Gas flames climb the side of a pressure cooker and would char the root of its long plastic handle. This part shields that root. Datum: a point on the pot's wall 148 mm above the hob; x across, y up, z outward.
- The wall is round, radius 109.4 here, and leans out 3.5° toward the top.
- A welded bracket, 21 wide and 19 high, stands out 22.5 through the middle of the guard and carries the handle. Its two feet, 2.5 thick and 19 high, lie on the wall inside the guard and measure 35.6 across both.
- The handle's root follows the wall's curve 9.3 mm off it. Two small pips on it, at x = ±13, y = 7.5, reach to 8.7 mm.
- The guard must sit on the wall without rattling, yet take no part of the handle's load.
- No fixing of its own; it is slipped on by hand before the handle.
- Yearly need: 100,000.

A shallow box of stainless 304 sheet, 0.5 mm thick, stands up to the flame and weighs little. It is drawn, trimmed and pierced. It covers 40 x 30 mm, and its edge is cut to the curve of the wall. Its face lies 9 mm out, so the handle's root clears it by 0.3 mm.

The pips do the holding. They reach 0.3 mm past the face, and a stiff face there would take up the screw's force. So the window for the bracket, 21.5 x 19.5 mm, has a slit round a leaf on each side. Each leaf is 3.5 mm wide and 17 mm long, joined at its lower end. Bent 0.3 mm, it pushes with about 1.5 N at under 200 MPa, which holds a guard of under 10 g and stays elastic.

The bends are 1.5 mm inside, three times the sheet, and the corners of the outline 5 mm, so the box draws in one stroke.

The box's sides start at y = -11, so its lower corners clear the lower corners of the bracket's feet by 0.3 mm. Started 1 mm higher, they would cut 0.03 mm into the feet, and the guard would go on only when pushed down within the window's play.

CAD program (CadQuery, mm):

```python
"""Narrow flame guard."""

from math import radians, tan
import cadquery as cq

GUARD_T = 0.5
TOUCH = 0.05  # gap between the guard's cut edge and the wall, as drawn
POT_R = 111
POT_TAPER = 3.5
RIM_Z = 174
FIX_Z = 148
BRACKET_W = 21
BRACKET_H = 19
GUARD_TOP, GUARD_BOTTOM, GUARD_CORNER, GUARD_BEND = 15, -15, 5, 1.5
LEAF_W = 3.5
LEAF_L = 17
LEAF_SLIT = 1.2
GRIP_GUARD = dict(half=20, side=-11, depth=9)  # the sides start low enough for the corners to clear the bracket's feet
WINDOW_W, WINDOW_H, WINDOW_CORNER = BRACKET_W + 0.5, BRACKET_H + 0.5, 0.5


def wall_r(z):
    """The outside radius of the pot at height z."""
    return POT_R - (RIM_Z - z) * tan(radians(POT_TAPER))


def off_wall(depth, z=FIX_Z):
    """All that lies less than depth from the pot's wall as it curves at height z, with the brief's datum as origin."""
    return cq.Workplane("XZ", origin=(0, 0, -wall_r(z))).circle(wall_r(z) + depth).extrude(60, both=True)


def shield(half, side, grow=0):
    """The outline of the guard; grow moves it outward."""
    outline = (
        cq.Workplane("XY", origin=(0, 0, -20))
        .moveTo(half - 1, side)
        .lineTo(half, GUARD_TOP)
        .lineTo(-half, GUARD_TOP)
        .lineTo(1 - half, side)
        .threePointArc((0, GUARD_BOTTOM), (half - 1, side))
        .close()
    )
    return outline.offset2D(grow) if grow else outline


def guard_form(half, side, depth, grow=0):
    return (
        shield(half, side, grow)
        .extrude(50)
        .edges("|Z")
        .fillet(GUARD_CORNER + grow)
        .intersect(off_wall(depth + grow))
        .faces(">Z")
        .edges()
        .fillet(GUARD_BEND + GUARD_T + grow)
    )


def guard_window():
    """The corners of the bracket's window, with a slit round the leaf on each side."""
    x, y = WINDOW_W / 2, WINDOW_H / 2
    tip, root, edge = y - LEAF_SLIT, y - LEAF_SLIT - LEAF_L, x + LEAF_W
    right = [(x, -y), (x, tip), (edge, tip), (edge, root), (edge + LEAF_SLIT, root), (edge + LEAF_SLIT, y)]
    return right + [(-u, v) for u, v in right[::-1]]


def make_guard(half, side, depth):
    window = (
        cq.Workplane("XY")
        .polyline(guard_window())
        .close()
        .extrude(2 * depth)
        .edges("|Z")
        .fillet(WINDOW_CORNER)
    )
    return (
        guard_form(half, side, depth)
        .cut(guard_form(half, side, depth, -GUARD_T))
        .cut(off_wall(TOUCH, FIX_Z + GUARD_TOP))
        .cut(window)
    )


result = make_guard(**GRIP_GUARD)
```
